- Joins a small gear motor to its housing inside a robotic thumb and steadies the motor's end of the worm.
- Housing bore: 12.03 mm. An M2 screw comes in radially through the housing, 2 mm from the motor's face.
- Motor: 12 mm across, pilot 5 mm in diameter and 0.6 mm high, two M1.6 threads at (−3,−3) and (3,3) from the axis.
- Worm journal: hardened steel, 5 mm in diameter, from 0.9 mm off the motor's face outward. Its thread begins 6.7 mm from that face, and screw heads must fit in between.
- Journal load: up to 80 N sideways at 430 rpm, greased.
- The motor must neither turn nor slide in the housing.
- Two per product, 400 a year.

The part is both a flange and a bearing. Phosphor bronze runs well against a hardened journal, so no separate bush is needed.

One bore of 5.03 mm takes the motor's pilot at one end and the journal at the other, which puts motor and worm on one axis. It is turned in the same chucking as the 12 mm outside, so both are concentric with the housing.

At 4 mm long it leaves 2.5 mm on the journal, without the chamfers: 80 N / (5 x 2.5) = 6.4 MPa. The radial M2 thread opens into the bore there and takes 3 of these 12.5 mm²; with the load straight at it the pressure is 80 N / 9.5 mm² = 8.4 MPa, which greased bronze still bears at 0.11 m/s. It also leaves 2.7 mm in front for the 1.6 mm heads of the motor screws.

Those screws pass through two 1.8 mm holes, with about 0.8 mm of metal on either side. The radial M2 thread sits at mid-length, in a wall of 3.5 mm. That one screw holds the motor endways and against turning.

The model, in FreeCAD:

```python
"""Motor cap. One bore takes the motor's pilot and the worm's journal; a screw through the case holds and clocks it. z = 0 is the motor's face."""

import FreeCAD as App
import Part
from FreeCAD import Vector

RUN = 0.03  # play of a pin in a reamed eye or a bush
CLEAR = {1.6: 1.8, 2: 2.2, 3: 3.4, 4: 4.3}  # ISO 273 clearance holes
THUMB_MOTOR_D = 12
THUMB_MOUNTS = [(-3, -3), (3, 3)]
NOSE_D = 5
MOUNT_D = 1.6
CAP_L = 4
FAR = 120


def rod(d, start, way, length):
    return Part.makeCylinder(d / 2, length, Vector(*start), Vector(*way))


part = Part.makeCylinder(THUMB_MOTOR_D / 2, CAP_L)
part = part.cut(Part.makeCylinder((NOSE_D + RUN) / 2, CAP_L))
top_edges = [e for e in part.Edges if e.CenterOfMass.z > CAP_L - 0.01]
part = part.makeChamfer(0.3, top_edges)
for x, y in THUMB_MOUNTS:
    part = part.cut(rod(CLEAR[MOUNT_D], (x, y, 0), (0, 0, 1), CAP_L))
part = part.cut(rod(2, (0, 0, CAP_L / 2), (0, 1, 0), FAR))

result = part
Part.show(result)
```
